I need the cathode for one side of an ion pump. Ions wear it away, and the metal they free must bind nitrogen, oxygen and hydrogen. The datum is the centre of the anode, which is 112 mm long, 80 mm high and reaches 10 mm to your side. Stay 4 to 7 mm from it. The body's wall is 16.5 mm from the datum plane.

Steel supports, 11 mm wide on your side, have outer faces 153 mm apart. Each has two M3 threads, 35 mm above and below and 6 mm from the datum plane. Shoulder screws, 4 mm across and 4 mm long under the head, are available. Other screws, with 6.2 mm washers, sit on the datum plane 24 mm above and below. A second cathode uses the far side of that plane.

Bakes reach 400 °C, in vacuum. 300 a year.

Titanium binds all three gases, and grade 2 sheet folds cold. It does not weld to steel, so it is screwed on.

The part is a shallow tray of 1.5 mm sheet, 82 mm high to cover the anode. Its back is 0.75 mm from the wall and its face 4.25 mm from the anode. The bends have a 3 mm inside radius, two thicknesses, and begin 0.25 mm outside the supports' edges. The lips stop 1.5 mm short of the datum plane, to leave the other cathode its half.

Steel outgrows titanium by 153 × 8.5e-6 × 380 K ≈ 0.5 mm. So one lip is screwed tight through 3.4 mm holes. The other stands 1.5 mm off its support, and its 4.5 mm holes slide on the shoulder screws. Notches of 4.5 mm radius clear the neighbouring screws.

The model, in FreeCAD:

```python
"""Titanium cathode."""

import FreeCAD as App
import Part
from FreeCAD import Vector

WALL = 2
POCKET_W = 37
CELL_D = 16
COLUMNS = 7
CATHODE_H, CATHODE_LIP_Y, WALL_GAP = 82, 1.5, 0.75
CATHODE_BEND = 2  # inside radius in thicknesses, as titanium grade 2 sheet needs (ASTM B265)
TITANIUM_T = 1.5
CATHODE_SCREW_Y, CATHODE_SCREW_PITCH, NOTCH_D = 6, 70, 9
GROWTH_GAP = 1.5
GUIDE_HOLE = 4.5
BRACKET_T = 1.5
STANDOFF_L = 15
STANDOFF_PITCH = 3 * CELL_D
SHIELD_T = 1
SUPPORT_T = 3
SCREW_HOLE = 3.4
ANODE_X = COLUMNS * CELL_D / 2
SUPPORT_X = ANODE_X + BRACKET_T + STANDOFF_L + SHIELD_T
CATHODE_X = SUPPORT_X + SUPPORT_T
CATHODE_Y = POCKET_W / 2 - WALL - WALL_GAP  # its back; its face clears the anode by 4.25


def rounded_block(left, right, back, radius):
    """A block from the lips' ends to the back, with its two upright back edges rounded."""
    block = Part.makeBox(right - left, back - CATHODE_LIP_Y, CATHODE_H,
                         Vector(left, CATHODE_LIP_Y, -CATHODE_H / 2))
    edges = [e for e in block.Edges
             if abs(e.CenterOfMass.y - back) < 1e-6 and abs(e.CenterOfMass.z) < 1e-6]
    return block.makeFillet(radius, edges)


def cathode_fold(t):
    """A shallow tray: one lip lies on its support, the other stands off by the growth gap."""
    fixed, free, r = -CATHODE_X, CATHODE_X + GROWTH_GAP, CATHODE_BEND * t
    outside = rounded_block(fixed - t, free + t, CATHODE_Y, r + t)
    inside = rounded_block(fixed, free, CATHODE_Y - t, r)
    return outside.cut(inside)


t = TITANIUM_T

tray = cathode_fold(t)
holes = []
for x, hole in ((-CATHODE_X - t, SCREW_HOLE), (CATHODE_X + GROWTH_GAP, GUIDE_HOLE)):
    for side in (-1, 1):
        holes.append(Part.makeCylinder(hole / 2, t, Vector(x, CATHODE_SCREW_Y, side * CATHODE_SCREW_PITCH / 2),
                                       Vector(1, 0, 0)))
        # clears the standoffs' screws
        holes.append(Part.makeCylinder(NOTCH_D / 2, t, Vector(x, 0, side * STANDOFF_PITCH / 2),
                                       Vector(1, 0, 0)))
tray = tray.cut(holes)

result = tray
Part.show(result)
```
